- Slides along a tile cutter's two rails and carries the hand lever. Datum: midway between the rails, directly under the lever's pivot.
- Rails: 20 mm, 26 mm to each side. One linear ball bearing on each, 28 mm outside, 30 mm long, to be centred within 1 mm of the pivot.
- Pivot: across the rails, 28 mm up. A steel sleeve, 10 x 32.5 mm, is clamped by an M8 bolt at 12 Nm. Along the bolt sit the lever's hub (24.5 mm wide, 10 mm radius), two 2 mm washers, and a curved washer needing 1.2 mm.
- Tightening the bolt must not disturb the bearings' alignment.
- The lever, 17 mm wide, works behind and below the pivot. At its lowest, an upright face on it, 14 mm behind the pivot and 3 to 13 mm below the rail axis, must be stopped. The wheel holder, 6.8 mm thick in the lever's middle, then reaches up to 8 mm ahead of that face, and must pass freely.
- The front stops against 24 mm bosses round the rails.
- Load: 865 N up at the pivot. Wet grit.
- 20,000 a year.

Bearing alignment decides this part. Both 27.98 mm seats are bored in one set-up in an A380 die casting, cored from the rear. Ahead of each, a land 6 mm long and 20.15 mm across meets the rail if the carriage cocks, and spares the balls.

Two cheeks hold the pivot, with 29.7 mm between them for hub and washers. The near one has an 8.1 mm hole and takes the clamping force. The far one has a 10.03 mm hole that the sleeve slides through, standing 0.25 mm proud. The nut bears on the sleeve, so the cheeks aren't drawn together. At 7.5 kN the bolt head puts up to about 137 MPa on the near cheek, against some 160 at yield.

A 4 mm roof and front wall tie the cheeks ahead of the hub. Low in the channel between the bores, two ledges 9 mm apart meet the lever's face. Recesses 27 mm across and 1 mm deep take the bosses at the front.

CAD program (CadQuery, mm):

```python
"""Carriage."""

import math
import cadquery as cq

DRAFT = 1.5
RAIL_Y = 26
PIVOT_H = 28
CARRIAGE_REAR = -14
CARRIAGE_FRONT = 37
BLOCK_W, BLOCK_H, BLOCK_R, BLOCK_BEVEL, HOOD_W, HOOD_R, HOOD_WALL, BRIDGE_X = 87, 35, 6, 5, 40, 10, 4, 11
RING_D, RING_DEPTH = 27, 1  # recess round each rail
BEARING_L = 30
BEARING_SEAT = 27.98
LEAD_IN = (0.6, 1)  # at the seat's mouth: a side, deep
STEADY_D, STEADY_L = 20.15, 6  # ahead of each bearing; it meets the rail when the carriage is cocked, and spares the balls
CHANNEL_GAP, POCKET_R, POCKET_Z, PIVOT_PAD, PIVOT_HOLE = 19, 4, 14, 6.4, 8.1
SLEEVE_HOLE = 10.03  # the pivot's sleeve slides through the far cheek and stands proud, so its nut can't draw the cheeks together
LEDGE_GAP, LEDGE_Z, LEDGE_T = 9, -7, 4.5  # two ledges in the channel stop the lever's heel
PIVOT_WASHER = (8.4, 18, 2)  # hardened; under the pivot's sleeve, it spreads the bolt's 12 Nm over the near cheek
THRUST_WASHER = (10.5, 20, 2)  # on that sleeve, between the curved washer and the far cheek
WAVE_GAP = 1.2
STOCK = 0.4  # left on cast faces that are machined
HUB_W = 24.5
HUB_ROOM = HUB_W + PIVOT_WASHER[2] + THRUST_WASHER[2]

BORES = [(s * RAIL_Y, 0) for s in (-1, 1)]


def section(x):
    """A workplane across the rails: its x is Y, its y is Z."""
    return cq.Workplane("YZ", origin=(x, 0, 0))


def cones(x, r1, r2, height):
    """A cone on each rail's axis, from x forward."""
    cone = cq.Solid.makeCone(r1, r2, height)
    return section(x).pushPoints(BORES).eachpoint(lambda loc: cone.moved(loc), True)


def rounded(width, height, r):
    return cq.Sketch().rect(width, height).vertices().fillet(r)


def carriage_block():
    """The carriage before it is cored from the rear."""
    w, h, hood = BLOCK_W / 2, BLOCK_H / 2, HOOD_W / 2
    outline = (
        cq.Sketch()
        .polygon([
            (-w, -h), (w, -h), (w, h - BLOCK_BEVEL), (w - BLOCK_BEVEL, h),
            (hood, h), (hood, PIVOT_H + HOOD_R), (-hood, PIVOT_H + HOOD_R), (-hood, h),
            (-w + BLOCK_BEVEL, h), (-w, h - BLOCK_BEVEL), (-w, -h),
        ])
        .vertices("<Y").fillet(BLOCK_R)
        .reset()
        .vertices(cq.selectors.BoxSelector((-hood - 1, h - 1, -1), (hood + 1, h + 1, 1))).fillet(1.5)
        .reset()
    )
    block = section(CARRIAGE_REAR).placeSketch(outline).extrude(CARRIAGE_FRONT - CARRIAGE_REAR, taper=1)
    block = block.faces(">X").edges(">Z").fillet(BLOCK_R)
    block = block.edges().filter(
        lambda e: e.Center().x > CARRIAGE_FRONT - BLOCK_R and (abs(e.Center().y) > 5 or e.Center().z < 0)
    ).fillet(1)
    pads = (  # pads for the pivot's head and nut, milled level
        section(CARRIAGE_REAR)
        .center(0, PIVOT_H)
        .rect(HOOD_W + 1, 2 * PIVOT_PAD)
        .extrude(PIVOT_PAD - CARRIAGE_REAR, taper=1)
    )
    return block.union(pads).cut(cones(CARRIAGE_FRONT - RING_DEPTH, RING_D / 2 - 0.2, RING_D / 2, RING_DEPTH))


def carriage_casting():
    length, roof = CARRIAGE_FRONT - CARRIAGE_REAR, PIVOT_H + HOOD_R
    steady = length - RING_DEPTH - STEADY_L
    depth = length - HOOD_WALL

    room = (
        cq.Sketch()
        .push([(0, roof - HOOD_WALL - (roof + BLOCK_H) / 2)])
        .rect(HUB_ROOM - STOCK, roof + BLOCK_H)
        .reset()
        .vertices().fillet(2)
        .reset()
        .push(BORES)
        .circle(RAIL_Y - CHANNEL_GAP / 2, mode="s")
        .reset()
        .clean()
        .vertices(
            cq.selectors.BoxSelector((-HUB_ROOM, 1, -1), (HUB_ROOM, BLOCK_H / 2, 1))
            + cq.selectors.BoxSelector((-HUB_ROOM, -BLOCK_H / 2, -1), (HUB_ROOM, -1, 1))
        )
        .fillet(2)
        .reset()
    )
    carriage = carriage_block().cut(section(CARRIAGE_REAR).placeSketch(room).extrude(depth, taper=DRAFT))

    # ledges
    grow = depth * math.tan(math.radians(1))
    ledge = (
        cq.Workplane("YZ", origin=(CARRIAGE_REAR, LEDGE_GAP / 2 + 5, LEDGE_Z))
        .placeSketch(
            rounded(10, LEDGE_T, 1),
            rounded(10 + 2 * grow, LEDGE_T + 2 * grow, 1 + grow).moved(cq.Location(cq.Vector(0, 0, depth))),
        )
        .loft()
    )
    carriage = carriage.union(ledge).union(ledge.mirror("XZ"))

    slot = (
        section(CARRIAGE_REAR)
        .center(0, PIVOT_H - 3 + roof / 2)
        .rect(HUB_ROOM - STOCK, roof)
        .extrude(BRIDGE_X - STOCK - CARRIAGE_REAR, taper=DRAFT)
    )
    carriage = carriage.cut(slot)

    corner = (  # the cheeks' rounded rear corners
        cq.Sketch()
        .push([(CARRIAGE_REAR, roof)])
        .rect(2 * HOOD_R, 2 * HOOD_R)
        .reset()
        .push([(CARRIAGE_REAR + HOOD_R, PIVOT_H)])
        .circle(HOOD_R, mode="s")
        .reset()
    )
    carriage = carriage.cut(cq.Workplane("XZ").placeSketch(corner).extrude(HOOD_W, both=True))

    for d, start, end in ((BEARING_SEAT - 1.5 * STOCK, 0, steady), (STEADY_D - 1.5 * STOCK, steady, length)):
        carriage = carriage.cut(
            section(CARRIAGE_REAR + start).pushPoints(BORES).circle(d / 2).extrude(end - start, taper=1.2)
        )
    return carriage.cut(
        cones(CARRIAGE_REAR, BEARING_SEAT / 2 + LEAD_IN[0], BEARING_SEAT / 2 - LEAD_IN[0], 2 * LEAD_IN[1])
    )


carriage = (
    carriage_casting()
    .cut(section(CARRIAGE_REAR).pushPoints(BORES).circle(BEARING_SEAT / 2).extrude(BEARING_L))
    .cut(section(CARRIAGE_REAR - 1).pushPoints(BORES).circle(STEADY_D / 2).extrude(CARRIAGE_FRONT - CARRIAGE_REAR + 2))
)

# room for the lever's hub and its washers
carriage = carriage.cut(
    cq.Workplane("YZ", origin=(CARRIAGE_REAR, WAVE_GAP / 2, POCKET_Z + PIVOT_H))
    .placeSketch(rounded(HUB_ROOM + WAVE_GAP, 2 * PIVOT_H, POCKET_R))
    .extrude(BRIDGE_X - CARRIAGE_REAR)
)
for y in (HOOD_W / 2 + 1, -HOOD_W / 2 - 1):
    carriage = carriage.cut(
        cq.Workplane("XY", origin=(0, y, PIVOT_H)).box(-2 * CARRIAGE_REAR, 2, 2 * PIVOT_PAD)
    )

pivot = cq.Workplane("XZ", origin=(0, 0, PIVOT_H))
carriage = carriage.cut(pivot.circle(PIVOT_HOLE / 2).extrude(HOOD_W, both=True))
carriage = carriage.cut(
    cq.Workplane("XZ", origin=(0, 0, PIVOT_H)).circle(SLEEVE_HOLE / 2).extrude(-HOOD_W)
)

result = carriage
```
